Two long tubular shafts in a robot's forearm each plug into a motor at one end and a pinion at the other, and all four ends are to be the same piece, 6,000 a year. Each must join a steel tube of 25 mm outside and 21 mm bore for good and run true with it at 4,100 rpm, passing up to 28 N m both ways into splined sockets of module 1, 14 teeth and 25° flanks. The pinion's socket is 86 mm deep and its end face, a ring from 20 to 22.5 mm across, has to stop the shaft; the motor's socket is 47 mm deep, but a spring that pushes the shaft forward takes up the last 14 mm.

The motor's socket leaves 33 mm, so the spline is 28 mm long and fits both sides. Behind it a neck of 11.4 mm gives the hob 16 mm to run out. It is the thinnest section: 16 × 28,000 / (π × 11.4³) = 96 MPa in shear, easy for 42CrMo4.

At 44 mm from the tip the piece steps up to 25 mm. This shoulder meets the pinion's end face under the spring's push; at the motor it stays 11 mm clear.

To run true, a 20.96 mm plug reaches 16 mm into the tube's bore and centres it before welding. The rim in front is chamfered for the weld. This steel hardens and can crack beside a cold weld, so the end is preheated. The piece is turned from 25 mm bright bar, whose outside stays as bought, and its spline is induction-hardened against fretting.

CAD program (CadQuery, mm):

```python
"""Shaft end."""

import math
import cadquery as cq

PLAY = 0.04


def polar(r, angle, u=0, v=0):
    return u + r * math.cos(math.radians(angle)), v + r * math.sin(math.radians(angle))


class Teeth:
    """Involute teeth, the first on the x axis."""

    def __init__(self, module, count, angle=20, backlash=0.05):
        self.module, self.count, self.angle, self.backlash = module, count, angle, backlash
        self.tip = module * (count + 2) / 2
        self.root = module * (count - 2.5) / 2
        self.base = module * count / 2 * math.cos(math.radians(angle))

    def half_angle(self, r):
        involute = lambda a: math.tan(a) - a
        thick = (math.pi * self.module / 2 - self.backlash) / (self.module * self.count)
        return math.degrees(thick + involute(math.radians(self.angle)) - involute(math.acos(min(self.base / r, 1))))

    def cut(self, body, z0, z1):
        """Cuts the gaps between two heights."""
        low, high, middle = max(self.base, self.root), self.tip + 0.05, 180 / self.count
        left, right = (
            [polar(r, middle + side * (middle - self.half_angle(r))) for r in (self.root, low, (low + high) / 2, high)]
            for side in (-1, 1)
        )
        gap = (
            cq.Workplane("XY", origin=(0, 0, z0))
            .moveTo(*left[0])
            .lineTo(*left[1])
            .threePointArc(left[2], left[3])
            .lineTo(*polar(high + 1, middle))
            .lineTo(*right[3])
            .threePointArc(right[2], right[1])
            .lineTo(*right[0])
            .close()
            .extrude(z1 - z0)
        )
        for k in range(self.count):
            body = body.cut(gap.rotate((0, 0, 0), (0, 0, 1), 360 * k / self.count))
        return body


SMALL_SPLINE = Teeth(1, 14, 25, 0.04)
SPLINE_L = 28
RUN_OUT = 16

SHAFT_D = 25
SHAFT_BORE = 21
SHAFT_END = SPLINE_L + RUN_OUT
SHAFT_SEAM = SHAFT_END + 12
SHAFT_PLUG = (SHAFT_BORE - PLAY) / 2
SHAFT_TOP = SHAFT_SEAM + 16

# Half section (radius, height), over the spline and the hob's run-out to the plug
tip, neck = SMALL_SPLINE.tip, SMALL_SPLINE.root - 0.05
SHAFT_END_SECTION = [
    (0, 0),
    (tip - 1, 0),
    (tip, 1),
    (tip, SPLINE_L),
    (neck, SPLINE_L),
    (neck, SHAFT_END),
    (SHAFT_D / 2, SHAFT_END),
    (SHAFT_D / 2, SHAFT_SEAM - 1.5),
    (SHAFT_D / 2 - 1, SHAFT_SEAM),
    (SHAFT_PLUG, SHAFT_SEAM),
    (SHAFT_PLUG, SHAFT_TOP - 1),
    (SHAFT_PLUG - 1, SHAFT_TOP),
    (0, SHAFT_TOP),
]

end = cq.Workplane("XZ").polyline(SHAFT_END_SECTION).close().revolve(360, (0, 0, 0), (0, 1, 0))
end = SMALL_SPLINE.cut(end, 0, SPLINE_L)

result = end
```
